- Base plate of a panning turret: it ties the turret's frame to its bearing housing and carries the pan motor.
- Datum: pan axis, seen from below, y to the rear.
- Housing below: 84 mm across, M3 screws at (±34.3, ±14), 3 mm dowels at (±37.5, 0).
- A circlip turns in the plate's own plane, sweeping a radius of 30 mm.
- Stepper above, at (0, 50): 22 mm pilot, M3 holes on a 31 mm square. Its pinion runs on a fixed gear, so the 50 mm distance matters.
- Two frame feet above, M4 at (±45, ±14).
- M5 home switch at (−31, 37); M5 stop screw at (−39.8, 26.8).
- A 5 mm harness with its plugs on passes near (41, 27).
- Worst load: 100 N, 99 mm ahead of the axis.
- 2,000 a year.

Everything meets in one plane, so a flat plate does it: 3 mm steel, laser-cut without tooling, then drilled, tapped and zinc-plated. It measures 106 × 114 mm and narrows to the front and rear.

The load tips the turret with 9.9 N m. Over the 28 mm between the housing screws that is 354 N, shared by two. Steel gives each M3 six turns of thread in 3 mm. The frame's feet sit 11 mm from these screws, so the plate between them hardly bends.

A 66 mm bore clears the circlip by 3 mm. Motor pilot (22.03 mm) and dowel holes (3.1 mm) are reamed in one jig, because they set the gears' distance.

Two of the motor's screws lie over the housing, so all four are countersunk. The harness hole is 8 mm for a grommet and opens to the edge, so the lead slips in sideways with its plugs on.

The part in CadQuery (millimetres):

```python
"""Deck. z points down: the plate's upper face is at z = 11, and the face on the housing at z = 14."""

import math
import cadquery as cq

M3_CLEAR = 3.4
M4_CLEAR = 4.5
M3_SINK = 6.72
PLATE_U = 11
HOUSING_U = 14
MODULE = 1
GEAR_TEETH = 80
PINION_TEETH = 20
MOTOR_AT = (0, MODULE * (GEAR_TEETH + PINION_TEETH) / 2)
HOUSING_X = 34.3
HOUSING_V = 14
PLATE_BORE = 66
DOWEL_HOLE = 3.1
DOWELS = [(-37.5, 0), (37.5, 0)]
SLIP = 0.03
HOUSING_SCREWS = [(s * HOUSING_X, t * HOUSING_V) for s in (-1, 1) for t in (-1, 1)]
NEMA_PILOT = 22
NEMA_HOLES = [(s * 15.5, t * 15.5) for s in (-1, 1) for t in (-1, 1)]
MOTOR_SCREWS = [(x, MOTOR_AT[1] + y) for x, y in NEMA_HOLES]
HOME_SENSOR = (-31, 37)
STOP_R = 48
STOP_ANGLE = 34
FOOT_X = 53
FOOT_HALF = 21
FOOT_SCREWS = [(45, -14), (45, 14)]


def polar(radius, angle, about=(0, 0)):
    return (about[0] + radius * math.cos(math.radians(angle)), about[1] + radius * math.sin(math.radians(angle)))


CENTRE = [(0, 0)]


def joint_plate(half, housing_hole):
    """A plate that carries a housing, its stepper and its home switch. Dowel holes and pilot are reamed in one jig, which sets the gears' centres."""
    return (
        cq.Workplane("XY", origin=(0, 0, PLATE_U))
        .polyline(half + [(-x, y) for x, y in half[::-1]])
        .close()
        .extrude(HOUSING_U - PLATE_U)
        .edges("|Z")
        .fillet(4)
        .faces(">Z")
        .workplane(origin=(0, 0, HOUSING_U))
        .pushPoints(CENTRE)
        .hole(PLATE_BORE)
        .pushPoints([MOTOR_AT])
        .hole(NEMA_PILOT + SLIP)
        .pushPoints(DOWELS)
        .hole(DOWEL_HOLE)
        .pushPoints(MOTOR_SCREWS)
        .cskHole(M3_CLEAR, M3_SINK, 90)
        .pushPoints(HOUSING_SCREWS)
        .hole(housing_hole)
        .pushPoints([HOME_SENSOR])
        .hole(5.2)
    )


DECK_SCREWS = [(s * x, y) for s in (1, -1) for x, y in FOOT_SCREWS]
HARNESS_EYE, HARNESS_BUSH = (41, 27), 8
PAN_STOP = polar(STOP_R, 180 - STOP_ANGLE)

deck = (
    joint_plate([(22, -42), (FOOT_X, -FOOT_HALF - 2), (FOOT_X, 34), (22, 72)], 3)
    .faces(">Z")
    .workplane(origin=(0, 0, HOUSING_U))
    .pushPoints(DECK_SCREWS)
    .hole(M4_CLEAR)
    .pushPoints([PAN_STOP])
    .hole(5.2)
    .pushPoints([HARNESS_EYE])
    .hole(HARNESS_BUSH)
    .pushPoints([(HARNESS_EYE[0] + 10, HARNESS_EYE[1])])
    .rect(20, 5.2)
    .cutThruAll()  # the harness slips in from the side
)

result = deck
```
